- Soft panel between a patient's thigh and the rigid link of a walking trainer. It also ties a seat pad forward to that link.
- Datum: the hip axis, with the link hanging straight down.
- Link: 58 mm wide, flat toward the patient, with a cable housing at its rear that reaches 58 mm behind the axis. Two straps, 33 mm wide, go round both and are sewn to this part; one end of each closes by hook and loop. They start 113 and 196 mm below the axis.
- Above it, a fixed disc of 62 mm radius turns against the link in the same plane. The panel must not rub on it.
- Below, the knee plate lies in the same plane. At the shortest thigh setting its top stands 235 mm below the axis.
- Seat pad: its side edge begins 65 mm behind the axis and spans 3 to 128 mm below it.
- A 38 mm tightening strap is sewn on 106 mm behind and 38 mm below the axis. The ladder lock that it runs through is sewn on 121 mm behind and 94 mm below.
- Load: the pull of the seat pad only; the patient's weight hangs elsewhere.
- Worn over clothing. 300 a year, left and right.

This piece has two jobs, so it has two areas: a pad on the link and an arm that reaches back to the seat. Both are cut in one from 5 mm padded fabric. With no seam between them, the pull runs straight from the seat pad to the link straps.

The pad begins 78 mm below the hip axis, 16 mm clear of the turning disc, and ends at 232 mm, 3 mm past the lower strap and 3 mm short of the knee plate at its highest. It reaches 50 mm ahead of the axis, so the link's hard front edge is covered by about 20 mm.

The arm rises to the rear and ends 170 mm behind the axis, between 20 and 85 mm below it. There it overlaps the seat pad for sewing and carries the root of the tightening strap and its ladder lock. Six of the corners are rounded by 14 to 25 mm. Two of these are the inside corners, where the arm leaves the pad: if they were sharp, the pull could start a tear there, so both are rounded by 20 mm. The disc stays 16 mm clear.

The blank is flat and alike on both faces, so one die serves both legs.

The model, in FreeCAD:

```python
"""Sling wing. It pads the inside of the thigh link, and ties the seat pad forward to it."""

import math
import FreeCAD as App
import Part
from FreeCAD import Vector

PADDING = 5
STRAP_AT, STRAP_W = (113, 196), 33
WING_END = STRAP_AT[1] + STRAP_W + 3
SLING_WING = [(-50, -78, 25), (45, -78, 20), (105, -20), (170, -20, 20), (170, -85, 20), (105, -128, 20), (66, -WING_END), (-50, -WING_END, 14)]  # both inside corners are rounded, so that the pull starts no tear


def outline(points, z):
    """A face at height z through corners (x, y) or (x, y, radius)."""
    corners = []
    for i, p in enumerate(points):
        corner = Vector(p[0], p[1], z)
        if len(p) == 2:
            corners.append([corner])
            continue
        before, after = points[i - 1], points[(i + 1) % len(points)]
        u = (Vector(before[0], before[1], z) - corner).normalize()
        v = (Vector(after[0], after[1], z) - corner).normalize()
        half = u.getAngle(v) / 2
        setback = p[2] / math.tan(half)
        middle = corner + (u + v).normalize() * (p[2] / math.sin(half) - p[2])
        corners.append([corner + u * setback, middle, corner + v * setback])

    edges = []
    for i, c in enumerate(corners):
        edges.append(Part.LineSegment(corners[i - 1][-1], c[0]).toShape())
        if len(c) == 3:
            edges.append(Part.Arc(*c).toShape())
    return Part.Face(Part.Wire(edges))


wing = outline(SLING_WING, -PADDING / 2).extrude(Vector(0, 0, PADDING))

result = wing
Part.show(result)
```
